Between a robot's wrist and its turning tool flange a ring-shaped gap must be closed, and the joint's lip seal needs a seat there. From the end face of the wrist housing, 104 mm across, a 90 mm neck stands out by 3 mm, followed by a still gear unit of 88 mm; the flange, 95 mm across, has its rear face at 10 mm, turns at up to 135°/s and must run free by about 0.6 mm. The seal measures 88 x 94 x 2.4 mm and has to be seated 2.05 mm behind the flange's face. Oil and wet wiping reach this spot; 100 a year.

All the surfaces here are round, and the seal wants a seat true to the flange, so the ring is turned. 6061-T6 resists wet cleaning and takes paint.

At the rear its bore is 90.1 mm, which leaves 0.05 mm a side on the neck for glue. The neck is only 3 mm high, so the broad rear face is glued as well.

The front face ends at 9.4 mm, for the 0.6 mm running gap. A step 1.45 mm deep and 94 mm wide takes the seal, whose lip is then bent back by 0.35 mm. A 1 mm land outside it shields the seal from the cloth. With a bore of 90.1 mm right up to the step, only the outer 1.95 mm of the seal's 3 mm width would be backed: the inner 1.05 mm, from which the lip springs, would hang over the bore and could give way. So the bore narrows to 88.4 mm from 3.5 mm above the rear face up to the step. That backs all but the innermost 0.4 mm of the seal, the step's broken edge included, and still clears the neck's end by 0.5 mm and the gear unit by 0.2 mm a side.

Outside, the ring starts at 103 mm, half a millimetre inside the housing's edge, so a small offset in gluing doesn't show. It then tapers to 96 mm to meet the flange.

CAD program (build123d, mm):

```python
"""Wrist collar. The dark ring between wrist and flange.
z points out to the flange from the crossing of the wrist's axes; the housing's end face, on which the ring sits, lies at z = 86."""

import math
from collections import namedtuple
from dataclasses import dataclass
from build123d import *

SHOULDER_HEIGHT, UPPER_ARM, FOREARM, HAND = 360, 420, 400, 126
POSE = {1: 43, 2: 87, 3: 89, 4: -80, 5: -62, 6: 57, 7: 120}  # from the upright arm
SEAM = 0.6  # between two links
BAND_R, BAND_W, BAND_T = 68, 30, 0.8
BAND_AT = {2: 204.5, 4: 184.5}  # from shoulder and elbow to the near edge of the band
WAIST_R, WAIST_Z, WAIST_W = 91, 146, 12  # the band at A1
WRIST_SEAM, WRIST_END, WRIST_END_R = 62, 86, 52
SEAL_W = 3
SEAL_GROOVE = 1.45
SEAL_LAND = 2.5
FLANGE_R = 47.5
FLANGE_Z = 96
TOP = 700
EDGE = 0.4  # the usual lead-in on a turned edge


@dataclass(eq=False)
class Drive:
    """One size of joint cartridge. z runs from the output face to the board; the plugs lie toward +x."""

    name: str
    bolts: int  # into each of the two links
    bolt: float
    bolt_r: float
    flange_r: float
    body_r: float
    rim: float  # thickness of the sensor's rim
    clamp: float  # of the outer clamp ring
    flange: float  # of the housing's flange
    link_flange: float  # of a pitch link under its screws
    face: float  # where the sensor's gauged face lies
    web: tuple  # its shear web: inner radius, outer radius, thickness
    roller: tuple  # crossed roller bearing: bore, outside, width
    inner_clamp: tuple  # thickness, screw, its length
    gear: int  # frame size of the strain wave set
    gear_average: float  # N m that it bears on average
    efficiency: float
    spline: tuple  # outside, width, bolt circle, screw length
    cup: tuple  # length, boss, bore, bolt circle, boss thickness, screw, its length
    hub: float  # bore of the wave generator and of the brake's hub
    neck: float  # from the gear to the front motor bearing
    motor: tuple  # outside, stack, end winding, stator bore, rotor bore
    motor_rating: tuple  # N m all day, A for that, rpm without load
    ball: tuple  # motor bearings: name, bore, outside, width
    seal: tuple  # on the shaft: outside, width
    tube: tuple  # outside, wall
    tube_ball: tuple  # name, outside, width
    shield: float  # thickness of the end shield
    brake: tuple  # outside, length, screw circle radius, screw, its length, N m
    post_r: float  # circle of the board's spacers
    screws: dict  # lengths
    grams: dict

    def __post_init__(self):
        self.clamp_z = self.rim + 0.5
        self.roller_z = self.clamp_z + self.clamp
        self.roller_end = self.roller_z + self.roller[2]
        self.seat = self.roller_z + self.flange
        shoulder = round(0.6 * self.roller[2]) / 2
        self.lip_r = self.roller[0] / 2 + shoulder  # the output seal runs on it
        self.throat_r = self.roller[1] / 2 - shoulder
        self.pitch_r = self.gear * 1.27
        self.cup_room_r = round(self.pitch_r + 0.8, 1)
        self.inner_screw_r = round((self.cup_room_r + self.roller[0] / 2) / 2, 1)
        self.spline_z = self.roller_end + self.inner_clamp[0] + 1 + self.bolt
        self.spline_end = self.spline_z + self.spline[1]
        self.cup_z = self.spline_end - self.cup[0]
        self.hub_z = self.cup_z - SHIM
        self.ring_end = self.spline_z + self.spline[3] + 0.5  # the gear housing ends just behind the tips of the spline's screws
        self.spigot_r = self.spline[2] / 2 - self.bolt
        self.seal_z = self.spline_end + 1
        self.ball_z = self.spline_end + self.neck
        self.spring_z = self.ball_z - SPRING_ROOM
        self.stack_z = self.ball_z + self.ball[3] + 1
        self.stack_end = self.stack_z + self.motor[1]
        self.shield_z = self.stack_end + self.motor[2] + 1
        self.can_r = self.motor[0] / 2 + 5
        self.can_end = self.shield_z + SPIGOT
        self.brake_z = self.shield_z + self.shield
        self.rear_ball_z = self.brake_z - self.ball[3]
        self.brake_end = self.brake_z + self.brake[1]
        self.shaft_r = self.ball[1] / 2
        self.collar_r = self.shaft_r + 1.3  # bears on an inner ring only
        self.hub_r = self.hub / 2
        self.end_r = self.hub_r - FLAT  # the shaft's end is round, and lies under the flat
        self.shaft_end = self.brake_end
        self.sleeve_z = self.shaft_end - self.tube_ball[2] + 1  # the motor's encoder ring begins
        self.clip_z = self.sleeve_z - CLIP_T - 0.3  # the brake's hub ends at a snap ring
        self.board_z = self.brake_end + 7
        self.track_z = self.board_z - READ_HEAD_H - READ_GAP
        self.pin = (self.bolt + 1, 2 * self.bolt + 2)  # dowels: diameter, length
        self.pin_out = min(self.pin[0], 5)
        self.lead_r = self.brake[0] / 2 + 3
        self.notch_r = max(self.lead_r, TRACKS["motor"][2] + 5)  # the board's notches keep the leads off the motor's ring
        self.keeper = 3 if self.bolt > 3 else 2.5


SHIM = 1
SPIGOT = 2
FLAT = 0.5
SPRING_ROOM = 1
CLIP_T = 1.2
TRACKS = dict(output=(1.28, (13.04, 9.44), 14.5), motor=(2, (20.37, 16.37), 21.8))
READ_HEAD_H = 2.9
READ_GAP = 0.4
SHOULDER = Drive(
    "Shoulder", bolts=8, bolt=5, bolt_r=68.5, flange_r=75, body_r=59, rim=11, clamp=8.5, flange=14, link_flange=8, face=4.5, web=(28, 38, 1),
    roller=(100, 116, 8), inner_clamp=(4, 4, 25), gear=32, gear_average=216, efficiency=0.65, spline=(110, 14, 100, 25), cup=(37.8, 52, 26, 40, 7, 8, 16),
    hub=23, neck=6, motor=(85, 23, 5.5, 63, 51), motor_rating=(2.4, 11.4, 2650), ball=("6805", 25, 37, 7), seal=(32, 4), tube=(12, 1),
    tube_ball=("6701-2RS", 18, 4), shield=5, brake=(56, 18, 24, 2.5, 20, 2.4), post_r=32.5, screws=dict(keeper=16, pitch=30, roll=25, output=16, board=30),
    grams=dict(spline=445, cup=178, generator=240, stator=460, rotor=191, roller=140, brake=290, tube_ball=3))
ARM = Drive(
    "Arm", bolts=8, bolt=4, bolt_r=55, flange_r=60, body_r=46, rim=9, clamp=7, flange=14, link_flange=9.5, face=3, web=(21, 31, 0.9),
    roller=(80, 96, 8), inner_clamp=(3, 3, 20), gear=25, gear_average=108, efficiency=0.65, spline=(85, 10, 75, 16), cup=(31.8, 40, 20, 30, 5, 6, 12),
    hub=23, neck=7, motor=(70, 18, 5, 51, 40), motor_rating=(1.25, 8.2, 3650), ball=("6805", 25, 37, 7), seal=(32, 4), tube=(12, 1),
    tube_ball=("6701-2RS", 18, 4), shield=5, brake=(56, 12, 24, 2.5, 12, 1.3), post_r=32.5, screws=dict(keeper=16, pitch=30, roll=25, output=12, board=25),
    grams=dict(spline=210, cup=84, generator=100, stator=271, rotor=112, roller=110, brake=180, tube_ball=3))
WRIST = Drive(
    "Wrist", bolts=6, bolt=3, bolt_r=40, flange_r=44, body_r=35.5, rim=7, clamp=5, flange=8.5, link_flange=7, face=-3.5, web=(14, 20, 0.8),
    roller=(60, 71, 5), inner_clamp=(2.5, 2.5, 20), gear=17, gear_average=39, efficiency=0.7, spline=(60, 6.5, 54, 12), cup=(27.9, 27.2, 11, 19, 4, 5, 10),
    hub=16, neck=6, motor=(50, 11, 4, 35, 26), motor_rating=(0.34, 2.1, 3400), ball=("6803", 17, 26, 5), seal=(23, 3), tube=(8, 0.8),
    tube_ball=("MR128-2RS", 12, 3.5), shield=4, brake=(38, 8, 16, 2, 8, 0.3), post_r=27.5, screws=dict(keeper=10, pitch=20, roll=16, output=8, board=25),
    grams=dict(spline=75, cup=30, generator=40, stator=98, rotor=41, roller=38, brake=62, tube_ball=1))
DRIVE = {1: SHOULDER, 2: SHOULDER, 3: ARM, 4: ARM, 5: ARM, 6: WRIST, 7: WRIST}
HOUSED_IN = {1: 0, 2: 2, 3: 2, 4: 4, 5: 4, 6: 6, 7: 6}
X, Y, Z = Vector(1, 0, 0), Vector(0, 1, 0), Vector(0, 0, 1)
DRIVE_PLANE = {
    1: Plane(Z * (WAIST_Z + WAIST_W - 0.5), X, -Z),
    2: Plane(Y * (SEAM / 2 - SHOULDER.seat), Z, Y),
    3: Plane(Z * (BAND_AT[2] + BAND_W - 0.5), Y, -Z),
    4: Plane(Y * (ARM.seat - SEAM / 2), Z, -Y),
    5: Plane(Z * (BAND_AT[4] + BAND_W - 0.5), -Y, -Z),
    6: Plane(Y * (-WRIST_SEAM - 8), -Z, Y),
    7: Plane(Z * (HAND - 16), Y, -Z),
}
SKIRT = 12  # a rolling link reaches so far over its drive's output
SEAT_RING = 14  # depth of the tapped rings in the castings
FRAME = [Pos(0, 0, TOP)]  # of the base, then of each link, at the crossing of its axes
FRAME.append(FRAME[0] * Pos(0, 0, SHOULDER_HEIGHT) * Rot(0, 0, 180 + POSE[1]))
FRAME.append(FRAME[1] * Rot(0, POSE[2], 0))
FRAME.append(FRAME[2] * Pos(0, 0, UPPER_ARM) * Rot(0, 0, POSE[3]))
FRAME.append(FRAME[3] * Rot(0, -POSE[4], 0))
FRAME.append(FRAME[4] * Pos(0, 0, FOREARM) * Rot(0, 0, POSE[5]))
FRAME.append(FRAME[5] * Rot(0, POSE[6], 0))
FRAME.append(FRAME[6] * Rot(0, 0, POSE[7]))


def drive_place(axis):
    return FRAME[HOUSED_IN[axis]] * DRIVE_PLANE[axis].location


def drive_in(link, axis):
    """Where a drive lies in a link's own coordinates."""
    return DRIVE_PLANE[axis].location if link == HOUSED_IN[axis] else FRAME[link].inverse() * drive_place(axis)


Turning = namedtuple("Turning", "outside inside")


def stepped(start, outside, inside, edge=EDGE):
    """A turned section from its steps, each (radius, where it ends), with every standing edge chamfered."""
    chains = []
    for steps, way in ((outside, 1), (inside, -1)):
        points, z0 = [], start
        for k, (r, z1) in enumerate(steps):
            before = edge if k == 0 else min(edge, way * (r - steps[k - 1][0]))
            after = edge if k == len(steps) - 1 else min(edge, way * (r - steps[k + 1][0]))
            points += [(r - way * before, z0), (r, z0 + before)] if before > 0 else [(r, z0)]
            points += [(r, z1 - after), (r - way * after, z1)] if after > 0 else [(r, z1)]
            z0 = z1
        chains.append([p for p, q in zip(points, [None] + points) if q is None or math.dist(p, q) > 1e-6])
    return Turning(*chains)


def turn(section, mode=Mode.ADD):
    """Revolves a section into the part that is being built."""
    revolve(Face(Wire.make_polygon([(r, 0, z) for r, z in section.outside + section.inside[::-1]])), Axis.Z, mode=mode)


End = namedtuple("End", "place way mouth bores sleeve_r neck")


def link_end(link, axis):
    j, place, rolls = DRIVE[axis], drive_in(link, axis), axis % 2
    if link == HOUSED_IN[axis] and rolls:
        bores = [(j.flange_r, j.seat), (j.body_r + 1, j.seat + SEAT_RING)]
        if axis == 1:
            return End(place, -1, SKIRT + SEAM, bores, j.flange_r + 6, None)
        if axis == 7:
            return End(place, -1, j.seat, [(j.body_r, j.seat + 11)], j.flange_r + 11, (j.flange_r + 1, place.position.Z - WRIST_END))
        return End(place, -1, SKIRT + SEAM, bores, j.flange_r + 14, (BAND_R - BAND_T, BAND_W - 0.5))
    if link == HOUSED_IN[axis]:
        if axis == 6:
            bores = [(j.flange_r + 0.5, j.seat), (j.body_r, j.seat + j.link_flange + 1)]
            return End(place, -1, -place.position.Y - WRIST_SEAM, bores, j.flange_r + 16, None)
        return End(place, -1, j.seat, [(j.body_r, j.seat + 12)], j.flange_r + 16, None)
    if rolls:
        neck_r = WAIST_R - BAND_T if axis == 1 else BAND_R - BAND_T - 0.5
        return End(place, 1, SKIRT, [(j.flange_r, 0), (j.bolt_r - 6, -j.screws["output"] - 1)], neck_r + 5, (neck_r, -0.5))
    if axis == 6:
        return End(place, 1, -place.position.Y - WRIST_SEAM - SEAM, [(j.flange_r, 0), (j.bolt_r - 6, -9)], j.flange_r + 6.5, None)
    return End(place, 1, j.seat - SEAM, [(j.flange_r + 1, 4), (j.flange_r, 0), (j.bolt_r - 7, -j.screws["output"] - 1)], j.flange_r + 6.5, None)


def seam_seal_r(axis):
    """The inner radius of the groove. It lies in the mouths of links 1, 3 and 5, and for the flange in the wrist collar."""
    return DRIVE[axis].flange_r + (SEAL_LAND if axis < 7 else 0)


def collar_section():
    neck_r, top = link_end(6, 7).neck[0], FLANGE_Z - SEAM
    # Round the neck, then narrower round the gear unit to back the seal, then the seal's step
    bore = [(neck_r + 0.05, WRIST_END + 3.5), (seam_seal_r(7) + 0.2, top - SEAL_GROOVE), (seam_seal_r(7) + SEAL_W, top)]
    return Turning([(WRIST_END_R - 0.5, WRIST_END), (WRIST_END_R - 0.5, WRIST_END + 4), (FLANGE_R + 0.5, top)],
                   stepped(WRIST_END, [], bore, 0.2).inside)


with BuildPart() as collar:
    turn(collar_section())

result = collar.part
```
